A stainless M4 x 0.7 screw moves this piece 8 mm to and fro, and it pulls a prosthetic finger or thumb shut through links up to 3.1 mm thick on a 2 mm pin 4.7 mm in front of the screw's axis; 2,500 are needed a year. Level with that pin, it slides in a channel 7.1 mm wide, with a floor 3.05 mm behind the screw's axis and a cover 7.45 mm in front, and has room for 5.9 mm toward the finger and 3.1 mm toward the motor, or 7.9 mm in the strip from 5.1 mm in front to the cover. The pull reaches 520 N, and a folded finger's crank, 4.2 mm round, may stop with its centre 4.6 mm in front and 4.6 mm above the pin.

The pull acts 4.7 mm off the screw, so the piece wants to tip: 520 x 4.7 = 2,440 N mm. A short block would jam. I use the room at both ends: a crown reaches 5.6 mm up along the floor, and a tail reaches 7.4 mm down under the cover. Over those 13 mm the guides take about 190 N.

The thread is 8.4 mm long at the back and a little shorter in front, where the crown is bevelled. With about 11 turns engaged, 520 N is about 11 MPa on the flanks. Phosphor bronze slides well on the stainless screw, so no liner is needed.

The body is 7 mm wide, which leaves 0.05 mm on each side. A 3.3 mm slot takes the links between two cheeks that hold the pressed pin. The front is cut down to 2 mm above the pin and the crown is bevelled, so that the folded crank clears it. It is milled from bar in two set-ups; thread and pin hole follow in a jig.

The model, in OpenSCAD:

```openscad
// Drive nut. Origin on the screw's axis, level with the pin.

$fn = 96;

CHEEK_GAP = 3.3;
LEAD_IN = 0.3;  // chamfer of bores, seats and what goes into them
DRIVE_PIN = 2;
PIN_SEAT = DRIVE_PIN - 0.01;  // the dowels are pressed in
ROD_BOW = 0.7;  // both ends of a finger's link are this much deeper than its sides, for the pins' pull bends them
DETENT_ROOT = [-9, 2.3];
NUT_W = 7;
NUT_BACK = -3;
NUT_FRONT = 7.4;
NUT_PIN_Y = 4.7;
NUT_ABOVE = 2;
NUT_BELOW = 2.8;
NUT_R = 1.4;
NUT_CROWN = 5.6;
NUT_BEVEL = 3.3;
NUT_STEP_Y = 3.4;
NUT_TAIL = 7.4;
NUT_TAIL_Y = 5.2;
NUT_SLOT_FLOOR = NUT_PIN_Y - DETENT_ROOT[1] - 0.1;
NUT_SLOT_END = -1.75 - ROD_BOW;
SCREW_D = 4;
eps = 0.01;

// An (x, z) sketch extruded from y0 to y1.
module deep(y0, y1) {
    translate([0, y1, 0])
        rotate([90, 0, 0])
            linear_extrude(y1 - y0)
                children();
}

// A (y, z) sketch extruded to a width about the middle.
module across(width) {
    rotate([90, 0, 90])
        linear_extrude(width, center = true)
            children();
}

// A bore along x at (y, z), with a lead-in in the +x face of a part of this width.
module dowel_bore(at, width) {
    translate([0, at[0], at[1]]) {
        rotate([0, 90, 0])
            cylinder(h = 40, d = PIN_SEAT, center = true);
        translate([width / 2 + eps, 0, 0])
            rotate([0, -90, 0])
                cylinder(h = LEAD_IN + 0.1 + eps, r1 = PIN_SEAT / 2 + LEAD_IN + eps, r2 = PIN_SEAT / 2 - 0.1);
    }
}

module nut_outline(below) {
    offset(r = NUT_R)
        offset(delta = -NUT_R)
            translate([-NUT_W / 2, -below])
                square([NUT_W, below + NUT_CROWN]);
}

top = [
    [10, NUT_ABOVE],
    [NUT_STEP_Y, NUT_ABOVE],
    [NUT_STEP_Y, NUT_CROWN - NUT_BEVEL],
    [NUT_STEP_Y - NUT_BEVEL - 1, NUT_CROWN + 1],
    [10, NUT_CROWN + 1]
];

difference() {
    union() {
        // body, chamfered round its back
        hull() {
            deep(NUT_BACK, NUT_TAIL_Y)
                offset(delta = -LEAD_IN)
                    nut_outline(NUT_BELOW);
            deep(NUT_BACK + LEAD_IN, NUT_TAIL_Y + eps)
                nut_outline(NUT_BELOW);
        }
        deep(NUT_TAIL_Y, NUT_FRONT)
            nut_outline(NUT_TAIL);
    }

    // room for the crank of a folded finger
    across(10)
        polygon(top);

    // slot
    deep(NUT_SLOT_FLOOR, 10)
        hull()
            for (z = [NUT_SLOT_END, 10])
                translate([0, z])
                    circle(d = CHEEK_GAP);

    // screw
    translate([0, 0, -10])
        cylinder(h = 20, d = SCREW_D);

    dowel_bore([NUT_PIN_Y, 0], NUT_W);
}
```
